- Collects inlet and outlet air above one compressor cylinder and sheds heat. Four go in each product, in facing pairs.
- Datum: the centre of the joint face; x points outward along the shaft, z up.
- Valve plate: 74 x 100 mm (x, y). Its gasket follows a 47 x 93 mm rectangle with a bar along y = 0, in a groove 3.2 mm wide.
- Valve parts stand up to 3.3 mm above the joint, within x ±20 and y ±19 mm.
- Four M5 screws with 9 mm washers, at (±31, ±44) mm.
- Outer side, x = 37: G1/4 fittings, 10 mm long, at y ±22, z = 12 mm.
- Inner side: two 11.9 mm tubes on the same axes, ending at x = -27.5 mm. Each has a 1.5 mm O-ring centred 4 mm from its end; the heads trap the tubes.
- Outlet side 8.8 bar, inlet side atmospheric; up to 150 °C.
- 80,000 a year.

Heat and quantity both point to die-cast A380 aluminium, with fins and chambers cast in.

Two equal chambers, 42 mm wide and 23 mm high, lie inside the gasket's line. They mirror each other, so either can be the inlet and one casting serves both ends of a pump. The wall between them is 3.6 mm. Taken as a beam fixed at its ends, it sees 0.88 x 42² / (2 x 3.6²) = 60 MPa.

Eight fins at a 10.6 mm pitch rise to 35 mm. They taper upward so that the casting draws, and the outermost pair leaves room for the screws' washers on the 5.5 mm flange.

Two slides core the ports. The outer pair is tapped G1/4. The inner pair is bored 12 mm wide and 10 mm deep, which leaves 0.5 mm beyond each tube's end, and a conical mouth leads their O-rings in. The joint face is milled flat.

CAD program (FreeCAD, mm):

```python
"""Head."""

from math import radians, tan

import FreeCAD as App
import Part
from FreeCAD import Vector

M5 = (5, 0.8)
G14 = (13.16, 1.337)
CLEAR = {M5: 5.5}
DRAFT = 1.5  # cast and moulded walls lean
STOCK = 0.5
BLOCK_W = 74
BLOCK_L = 100
CORNER_R = 6
FLANGE_T = 5.5
ROOM_W, ROOM_L, ROOM_H, PORT_DEPTH, PORT_CORE = 42, 88, 23, 10, 11.2  # both chambers of a head and their ports
PORT_Y, PORT_Z, FINS, FIN_PITCH, FIN_H = 22, 12, 8, 10.6, 35
TUBE_D = 12
MOUTH_D, MOUTH_ANGLE = 13.7, 30  # leads the tubes' O-rings into the heads
SIDES = (1, -1)

MOUTH_H = MOUTH_D / 2 / tan(radians(MOUTH_ANGLE))
CORNERS = [(x * (BLOCK_W / 2 - CORNER_R), y * (BLOCK_L / 2 - CORNER_R)) for x in SIDES for y in SIDES]
PORTS = [(s * PORT_Y, PORT_Z) for s in SIDES]

X = Vector(1, 0, 0)
Z = Vector(0, 0, 1)


def round_top(bar, r):
    """Rounds the upper long edges of a bar along Y."""
    middle = bar.BoundBox.ZMax / 2
    edges = [e for e in bar.Edges if e.BoundBox.ZMin > middle and e.BoundBox.YLength > BLOCK_L]
    return bar.makeFillet(r, edges)


def outline(foot, top, height, r):
    """A symmetric bar along Y, foot and top wide, with its top corners rounded."""
    points = [(foot / 2, 0), (top / 2, height), (-top / 2, height), (-foot / 2, 0), (foot / 2, 0)]
    wire = Part.makePolygon([Vector(x, BLOCK_L, z) for x, z in points])
    return round_top(Part.Face(wire).extrude(Vector(0, -2 * BLOCK_L, 0)), r)


def arch(width, height, draft=DRAFT):
    return outline(width + 2 * height * tan(radians(draft)), width, height, width / 2 - 0.2)


def drafted(w, l, h, draft_x, draft_y):
    """A centred box, w by l at its foot, whose walls lean inwards."""
    x, y = w / 2, l / 2
    top_x = x - h * tan(radians(draft_x))
    top_y = y - h * tan(radians(draft_y))
    wedge = Part.makeWedge(-x, 0, -y, -top_y, -top_x, x, h, y, top_y, top_x)
    return wedge.rotated(Vector(), X, 90)


def rounded(w, l, r, h, draft):
    """A drafted box with rounded corners, their radius shrinking towards the top."""
    x, y = w / 2 - r, l / 2 - r
    parts = [drafted(w, 2 * y, h, draft, 0), drafted(2 * x, l, h, 0, draft)]
    corner = Part.makeCone(r, r - h * tan(radians(draft)), h, Vector(), Z, 90)
    for i, (cx, cy) in enumerate([(x, y), (-x, y), (-x, -y), (x, -y)]):
        parts.append(corner.rotated(Vector(), Z, 90 * i).translated(Vector(cx, cy, 0)))
    return parts[0].multiFuse(parts[1:]).removeSplitter()


def head_chambers():
    # one for inlet air, one for outlet air; they swap sides between the two ends of a pump
    chamber = rounded(ROOM_W, ROOM_L / 2 - 1.8, 3, ROOM_H + STOCK, 2)
    chamber = chamber.makeFillet(1.5, [e for e in chamber.Edges if e.BoundBox.ZMin > ROOM_H / 2])
    return [chamber.translated(Vector(0, s * (ROOM_L / 4 + 0.9), -STOCK)) for s in SIDES]


def port_cores():
    length = BLOCK_W / 2 - ROOM_W / 3
    tip = PORT_CORE / 2 - length * tan(radians(3))
    return [
        Part.makeCone(PORT_CORE / 2, tip, length, Vector(s * BLOCK_W / 2, y, z), X * -s)
        for s in SIDES
        for y, z in PORTS
    ]


def head_casting():
    arc = Part.Arc(
        Vector(35, BLOCK_L, FIN_H - 4), Vector(0, BLOCK_L, FIN_H), Vector(-35, BLOCK_L, FIN_H - 4)
    ).toShape()
    sides = Part.makePolygon(
        [Vector(x, BLOCK_L, z) for x, z in [(-35, FIN_H - 4), (-36, 0), (36, 0), (35, FIN_H - 4)]]
    )
    fin = Part.Face(Part.Wire([arc] + sides.Edges)).extrude(Vector(0, -2 * BLOCK_L, 0))
    fin = round_top(fin, 7)
    roof = outline(ROOM_W + 6.8, ROOM_W + 4.8, ROOM_H + 3.5, 6)
    body = drafted(ROOM_W + 7, ROOM_L + 6, FIN_H, DRAFT, DRAFT).common(roof)

    parts = []
    for i in range(FINS):
        blade = drafted(BLOCK_L, 4.2, FIN_H + 1, 0, 2)
        parts.append(blade.translated(Vector(0, (i - (FINS - 1) / 2) * FIN_PITCH, 0)).common(fin))
    for s in SIDES:
        port_arch = arch(19, PORT_Z + 9.5).rotated(Vector(), Z, 90)
        parts.append(port_arch.translated(Vector(0, s * PORT_Y, 0)))
    parts.append(arch(17, PORT_Z + 8))
    flange_l = BLOCK_L + 2
    parts.append(Part.makeBox(flange_l, flange_l, FLANGE_T, Vector(-flange_l / 2, -flange_l / 2, 0)))
    head = body.multiFuse(parts).removeSplitter()

    block = rounded(BLOCK_W, BLOCK_L, CORNER_R, FIN_H + 1 + STOCK, DRAFT).translated(Vector(0, 0, -STOCK))
    return head.common(block).cut(head_chambers()).cut(port_cores())


def make_head():
    screws = [Part.makeCylinder(CLEAR[M5] / 2, FLANGE_T, Vector(x, y, 0)) for x, y in CORNERS]
    threads = [Part.makeCylinder(G14[0] / 2, BLOCK_W / 2, Vector(0, y, z), X) for y, z in PORTS]
    tube_side = [Vector(-BLOCK_W / 2, y, z) for y, z in PORTS]
    tubes = [Part.makeCylinder(TUBE_D / 2, PORT_DEPTH, p, X) for p in tube_side]
    mouths = [Part.makeCone(MOUTH_D / 2, MOUTH_D / 4, MOUTH_H / 2, p, X) for p in tube_side]
    return head_casting().cut(screws).cut(threads).cut(tubes).cut(mouths).removeSplitter()


result = make_head()
Part.show(result)
```
